Two half-round body panels meet in a vertical seam on each side of a robot, and this part fixes both edges to the frame. Measured from the robot's axis, the frame post's flat outer face is at 185 mm and the panels' inner face at a radius of 212 mm. The post is 30 mm wide, with an 8 mm slot that takes an M5 nut; its slot floor, 9 mm in, has a 5.1 mm pilot hole at each mounting height for the tip of an M5 × 16 screw. Each panel has a countersunk M3 × 8 screw 4 degrees from the seam. Someone may push on the seam with 70 N. At six per robot, the year's need is 3,600.

A block 27 mm deep has to meet a flat post on one side and a curved panel on the other. Both shapes lie in one plane, so a laser cuts them from 12 mm aluminium plate, and only the holes are drilled, from the edges.

The outline is 44 mm wide with a front of 212 mm radius, so the panels lie on it without being bent. A 14 mm notch from the front leaves a 4 mm web at the post. The M5 screw's head and its key go in there, and 12 mm of screw is left beyond the web: enough to enter the pilot hole by 3 mm, which fixes the height.

The notch leaves two legs 15 mm wide. Each has a radial M3 thread near its middle, 14.8 mm from the seam, 7.5 mm deep. With 12 mm of thickness, 4.5 mm of metal remains above and below the thread.

The model, in FreeCAD:

```python
"""Panel mount."""

import math
import FreeCAD as App
import Part
from FreeCAD import Vector

WALL = 3
BODY_R = 215
PANEL_SCREW_OFF = 4
POST_R = 170
POST_W = 30
ANGLE_T = 4
MOUNT_W, MOUNT_T, MOUNT_NOTCH = 44, 12, 14
CLEAR = {3: 3.4, 4: 4.5, 5: 5.5, 6: 6.6, 8: 9}  # clearance holes to ISO 273, medium
TAP_DRILL = {3: 2.5, 4: 3.3, 5: 4.2, 6: 5, 8: 6.8}
TAP_LENGTH = {3: 7.5, 4: 11, 5: 12.5, 6: 15, 8: 20}


def tan(degrees):
    return math.tan(math.radians(degrees))


def facing(bearing, r, z):
    """A place on a round wall: x along the wall, y up it, z out of it."""
    turn = App.Placement(Vector(0, 0, 0), App.Rotation(Vector(0, 0, 1), bearing))
    return turn * App.Placement(Vector(0, -r, z), App.Rotation(Vector(1, 0, 0), 90))


def tap_depths(thread):
    """Thread length and drilled depth of a blind tapped hole."""
    return TAP_LENGTH[thread], TAP_LENGTH[thread] + 4


def tapped_hole(thread):
    """The room of a blind tapped hole, from z = 0 downward."""
    length, depth = tap_depths(thread)
    core = TAP_DRILL[thread] / 2
    tip = core * tan(31)
    threaded = Part.makeCylinder(thread / 2, length + 1, Vector(0, 0, -length))
    drilled = Part.makeCylinder(core, depth, Vector(0, 0, -depth))
    point = Part.makeCone(0, core, tip, Vector(0, 0, -depth - tip))
    return threaded.multiFuse([drilled, point]).removeSplitter()


MOUNT_AXIS = App.Placement(Vector(0, POST_R + POST_W / 2, 0), App.Rotation())  # the robot's axis, seen from a panel mount
MOUNT_TAPS = [MOUNT_AXIS * facing(side * PANEL_SCREW_OFF, BODY_R - WALL, 0) for side in (-1, 1)]
MOUNT_BOLT = facing(0, ANGLE_T, 0)


def panel_mount_body():
    disc = Part.makeCylinder(BODY_R - WALL, MOUNT_T, MOUNT_AXIS.Base + Vector(0, 0, -MOUNT_T / 2))
    block = Part.makeBox(MOUNT_W, POST_W, MOUNT_T, Vector(-MOUNT_W / 2, -POST_W, -MOUNT_T / 2))
    notch = Part.makeBox(MOUNT_NOTCH, POST_W, MOUNT_T + 2, Vector(-MOUNT_NOTCH / 2, -ANGLE_T - POST_W, -MOUNT_T / 2 - 1))
    corners = [
        e for e in notch.Edges
        if abs(e.CenterOfMass.z) < 1e-6 and abs(e.CenterOfMass.y + ANGLE_T) < 1e-6
    ]
    notch = notch.makeFillet(2, corners)
    return block.common(disc).cut(notch)


part = panel_mount_body()

bolt_hole = Part.makeCylinder(CLEAR[5] / 2, 3 * ANGLE_T, Vector(0, 0, -2 * ANGLE_T))
part = part.cut(bolt_hole.transformed(MOUNT_BOLT.toMatrix()))

for place in MOUNT_TAPS:
    part = part.cut(tapped_hole(3).transformed(place.toMatrix()))

result = part.removeSplitter()
Part.show(result)
```
